A wheeled service robot can tip backward. Two small rollers behind its drive wheels catch it, and this part holds one of them under the chassis. We need 100 a year, half for the left side and half for the right; the roller always sits on the outboard face.

Take the roller's axle as datum.
- The chassis underside is flat and lies 79 mm above. It has two 5.5 mm holes in a fore-and-aft line, 22 mm ahead of the axle and 8 mm behind it.
- The roller is 40 mm across and 16 mm wide. It turns on a shoulder screw with a 10 x 16.3 mm shoulder and an M8 thread 13 mm long.
- The skirt's wall stands 20.8 mm behind the axle.

Load: in a skewed tip with the deck empty, all 54.5 kg of robot and hand load may come on one roller, 535 N upward. Indoors, dry.

The roller hangs beside the leg, so its load bends the leg sideways as well as pressing it against the chassis. I mill it from 14 mm 6061 plate. The M8 thread goes right through, so the axle can be screwed into either face and one shape serves both sides. The plate's 14 mm also takes the whole 13 mm thread.

The load acts 15.15 mm from the leg's middle: 535 x 15.15 = 8.1 N m. Across the threaded hole, 12 mm of width remains, which gives about 21 MPa in bending and 3 in compression. That is far below the alloy's yield.

The top is a pad 44 mm long with two M5 threads, 12 mm deep, under the chassis holes. The axle lies between them, so the load doesn't pry fore and aft. Sideways it acts 8.15 mm outside the pad's edge, which pulls the two screws with 535 x 8.15 / 7 = 623 N together, little for M5. Below the pad the sides taper to a 10 mm radius round the axle, well clear of the skirt.

The part in CadQuery (millimetres):

```python
"""Anti-tip leg. About its roller's axle, which may be screwed into either face."""

import math
import cadquery as cq

CHASSIS_Z = 100
PIVOT_SCREW = (10, 16.3, 8, 13)  # shoulder and thread
TAIL_T = 14
TAIL_Y = 146
TAIL_SCREWS = (124, 154)
TAIL_D = 40
TAIL_GAP = 1
PITCH = {2: 0.4, 2.5: 0.45, 3: 0.5, 4: 0.7, 5: 0.8, 6: 1, 8: 1.25}


def tapped(y, z, m, depth):
    """Blind threads, drilled two pitches deeper."""
    core, end = (m - PITCH[m]) / 2, depth + 2 * PITCH[m]
    return (
        cq.Workplane("XZ", origin=(0, y, z))
        .polyline([(0, 0), (m / 2, 0), (m / 2, -depth), (core, -depth), (core, -end), (0, -end - 0.6 * core)])
        .close()
        .revolve(360, (0, 0, 0), (0, 1, 0))
    )


TAIL_Z = TAIL_GAP + TAIL_D / 2

h, (y0, y1) = CHASSIS_Z - TAIL_Z, [y - TAIL_Y for y in TAIL_SCREWS]
r = 10  # round the axle
low = h - 18

# The sides run from the head's lower corners, tangent to the round end
right = math.atan2(low, y1 + 7) - math.acos(r / math.hypot(y1 + 7, low))
left = math.atan2(low, y0 - 7) + math.acos(r / math.hypot(y0 - 7, low))
bottom = (left + right) / 2 - math.pi

leg = (
    cq.Workplane("YZ")
    .moveTo(r * math.cos(left), r * math.sin(left))
    .threePointArc(
        (r * math.cos(bottom), r * math.sin(bottom)),
        (r * math.cos(right), r * math.sin(right)),
    )
    .lineTo(y1 + 7, low)
    .lineTo(y1 + 7, h)
    .lineTo(y0 - 7, h)
    .lineTo(y0 - 7, low)
    .close()
    .extrude(TAIL_T / 2, both=True)
)
leg = leg.cut(cq.Workplane("YZ").circle(PIVOT_SCREW[2] / 2).extrude(TAIL_T, both=True))
for y in (y0, y1):
    leg = leg.cut(tapped(y, h, 5, 12))

result = leg
```
